In transport, a cargo drone's folded arm lies along the body and must be held there. Design the bracket that reaches out to it.

Datum: a point at mid-height on the side beam's flat outer face; x points outward, y lies in the face, square to the stowed arm. The arm's 50 mm tube crosses at x = 147.3, y = 127.3 mm. It sits in a glued rubber liner, 58 mm outside and 24 mm wide, whose two straight jaws run 20 mm outward from the tube's centre; the tube enters from outside, past two rubber lips 47 mm apart that close behind it. Two M5 screws come through the beam at y = ±17 mm.

The arm weighs 7.2 kg, mostly at its tip, 835 mm from the hinge; the clip holds it at 347 mm. One g of shaking therefore gives 170 N. Outdoor use. We build 400 a year.

The bracket has to hold 170 N at a point 147 mm out and 127 mm up, so it should be stiff and light. At 400 a year a casting tool is hard to justify. I mill it from 6061-T6 plate: the outline and one side's cells first, then the other side's cells in soft jaws. A third clamping, with the foot up, is for its two threads.

It is 24 mm thick, as wide as the liner. Pockets from both sides leave a 4 mm web with 4 mm ribs, so most of the metal stays at the edges, where it resists bending. A 6 mm wall, 7 mm beside the cells, follows the liner round and along both jaws, and leaves the mouth open outward. Against an outward pull only the liner's lips hold the tube, by 1.5 mm a side. Whether they hold 170 N is still open: pull the tube outward with that force before the first transport. If it comes out, the clip needs a strap across its mouth.

The foot is 52 mm long. A force of 170 N at 147 mm makes 25 N m, which pulls the farther screw with about 560 N. The M5 threads are 13 mm deep.

The model, in build123d:

```python
"""Arm clip. A ribbed bracket whose fork takes the stowed tube; the fork's mouth faces outward."""

import math
from typing import NamedTuple
from build123d import *

SIDES = (1, -1)
PITCH = {3: 0.5, 4: 0.7, 5: 0.8, 6: 1, 8: 1.25, 16: 1.5}


def sin(degrees):
    return math.sin(math.radians(degrees))


def cos(degrees):
    return math.cos(math.radians(degrees))


WHEELBASE = 2565
SIDE_BEARING = 29.5  # of the four side rotors from the cross axis
SIDE_SWEEP, SIDE_CANT, SIDE_ARM = 13, 18, 835  # the last from the hinge pin to the rotor axis
SIDE_FOLD = 100
DIHEDRAL, DIHEDRAL_Y = 7, 400  # nose and tail arms rise from this point of the frame's middle plane
CENTRE_BLOCK_AT, CENTRE_HINGE_AT = 192, 343  # along the arm from that point
CENTRE_ARM = (WHEELBASE / 2 - DIHEDRAL_Y) / cos(DIHEDRAL) - CENTRE_HINGE_AT
MID = 753
BAR_T = 9.53
BEAM_X = 217
BARREL_L = 66
PIN_Y = 43
CLIP_T, CLIP_WEB, CLIP_RIB, CLIP_BASE, CLIP_WALL, CLIP_JAW = 24, 4, 4, 52, 6, 20
LINER_D = 58
CLIP_Y, CLIP_SCREW = 76, 17


class Drilled(NamedTuple):
    """A hole from `at` along a direction. Tapped holes are drawn at their thread's major diameter."""
    at: tuple
    along: tuple
    d: float
    depth: float
    kind: str = "plain"  # plain, blind, reamed (through), seated (reamed blind), tapped (blind) or threaded (through)
    sink: float = 0  # diameter of a 90 degree countersink


UP = (0, 0, 1)


def core_depth(hole):
    """A blind thread's core is drilled three pitches deeper."""
    return hole.depth + 3 * PITCH[hole.d] if hole.kind == "tapped" else hole.depth


def drill(holes):
    """Cuts the holes from the part being built."""
    tools = []
    for hole in holes:
        mouth = Plane(hole.at, z_dir=hole.along)
        tools.append(Solid.make_cylinder(hole.d / 2, hole.depth, mouth))
        if hole.kind == "tapped":
            tools.append(Solid.make_cylinder((hole.d - PITCH[hole.d]) / 2, core_depth(hole), mouth))
        if hole.sink:
            tools.append(Solid.make_cone(hole.sink / 2, hole.d / 2, (hole.sink - hole.d) / 2, mouth))
    add(tools, mode=Mode.SUBTRACT)


def pierce(points, d):
    """Cuts round holes from the sketch being drawn."""
    with Locations(*[tuple(p)[:2] for p in points]):
        Circle(d / 2, mode=Mode.SUBTRACT)


def spot(frame, x=0, y=0, z=0):
    return (frame * Pos(x, y, z)).position


def way(frame, x=0, y=0, z=0):
    return spot(frame, x, y, z) - frame.position


class Arm(NamedTuple):
    name: str
    base: Location  # on the tube's axis in the hinge pin's plane, x outward and z up
    hinge: Location
    block: Location
    length: float
    end: int  # -1 at the nose, 1 at the tail
    side: int

    @property
    def pod(self):
        return self.base * Pos(self.length, 0, 0)


def side_arm(name, side, end, pin_side, block_roll):
    """The front pair folds back and up, the rear pair forward and down."""
    out = Vector(side * cos(SIDE_SWEEP), end * sin(SIDE_SWEEP), 0)
    rotor = Vector(side * WHEELBASE / 2 * cos(SIDE_BEARING), end * WHEELBASE / 2 * sin(SIDE_BEARING), MID)
    base = Location(Plane(rotor - out * SIDE_ARM, out, UP))
    return Arm(name, base, base * Rot(X=pin_side), base * Pos(-BARREL_L, 0, 0) * Rot(X=block_roll), SIDE_ARM, end, side)


def centre_arm(name, end):
    """Nose and tail arms fold down; their joint is fitted the other way round."""
    start = Location(Plane((0, end * DIHEDRAL_Y, MID), (0, end * cos(DIHEDRAL), sin(DIHEDRAL)), (0, -end * sin(DIHEDRAL), cos(DIHEDRAL))))
    base = start * Pos(CENTRE_HINGE_AT, 0, 0)
    return Arm(name, base, base * Rot(X=270) * Rot(Y=180), start * Pos(CENTRE_BLOCK_AT, 0, 0) * Rot(X=90), CENTRE_ARM, end, 0)


ARMS = [centre_arm("nose", -1), side_arm("front left", 1, -1, SIDE_CANT, 0), side_arm("rear left", 1, 1, 180 + SIDE_CANT, 180),
        centre_arm("tail", 1), side_arm("rear right", -1, 1, -SIDE_CANT, 180), side_arm("front right", -1, -1, 180 - SIDE_CANT, 0)]
STOWED = ARMS[1].hinge * Pos(0, PIN_Y, 0) * Rot(Z=SIDE_FOLD) * Pos(0, -PIN_Y, 0)
STOWED_WAY = way(STOWED, x=1)
CLIP_SEAT = STOWED.position + STOWED_WAY * ((-CLIP_Y - STOWED.position.Y) / STOWED_WAY.Y)
CLIP_TILT = math.degrees(math.atan(STOWED_WAY.Z / STOWED_WAY.Y))
CLIP_OUT, CLIP_RISE = CLIP_SEAT.X - BEAM_X - BAR_T / 2, (CLIP_SEAT.Z - MID) / cos(CLIP_TILT)


def clip_holes():
    return [Drilled((0, s * CLIP_SCREW, 0), (1, 0, 0), 5, 13, "tapped") for s in SIDES]


seat, ring = Vector(CLIP_OUT, CLIP_RISE), LINER_D / 2 + CLIP_WALL
upper, lower = seat + Vector(-ring * cos(45), ring * sin(45)), seat + Vector(CLIP_JAW, -ring)
with BuildSketch() as arm:
    Polygon((0, -CLIP_BASE / 2), (16, -CLIP_BASE / 2), lower, seat, upper, (0, CLIP_BASE / 2), align=None)
with BuildSketch() as cells:
    add(arm.sketch)
    offset(amount=-CLIP_RIB, kind=Kind.INTERSECTION)
    Rectangle(42, 2 * CLIP_BASE + 60, mode=Mode.SUBTRACT)
    pierce([seat], 2 * ring + 2)
    heading = math.degrees(math.atan2(seat.Y, seat.X - 8))
    with Locations(Pos(8, 0) * Rot(Z=heading)):
        Rectangle(400, CLIP_RIB, mode=Mode.SUBTRACT)
        with Locations(*[(x, 0) for x in (52, 84, 112)]):
            Rectangle(CLIP_RIB, 200, mode=Mode.SUBTRACT)
    offset(amount=-3.5, kind=Kind.INTERSECTION)
    offset(amount=3.5)
with BuildPart() as clip:
    with BuildSketch() as outline:
        add(arm.sketch)
        with Locations(seat):
            Circle(ring)
            Rectangle(CLIP_JAW, 2 * ring, align=(Align.MIN, Align.CENTER))
            Circle(LINER_D / 2, mode=Mode.SUBTRACT)
            Rectangle(ring, LINER_D, align=(Align.MIN, Align.CENTER), mode=Mode.SUBTRACT)
    extrude(amount=CLIP_T / 2, both=True)
    for s in SIDES:
        extrude(Pos(0, 0, s * CLIP_WEB / 2) * cells.sketch, CLIP_T, dir=(0, 0, s), mode=Mode.SUBTRACT)
    drill(clip_holes())

result = clip.part
```
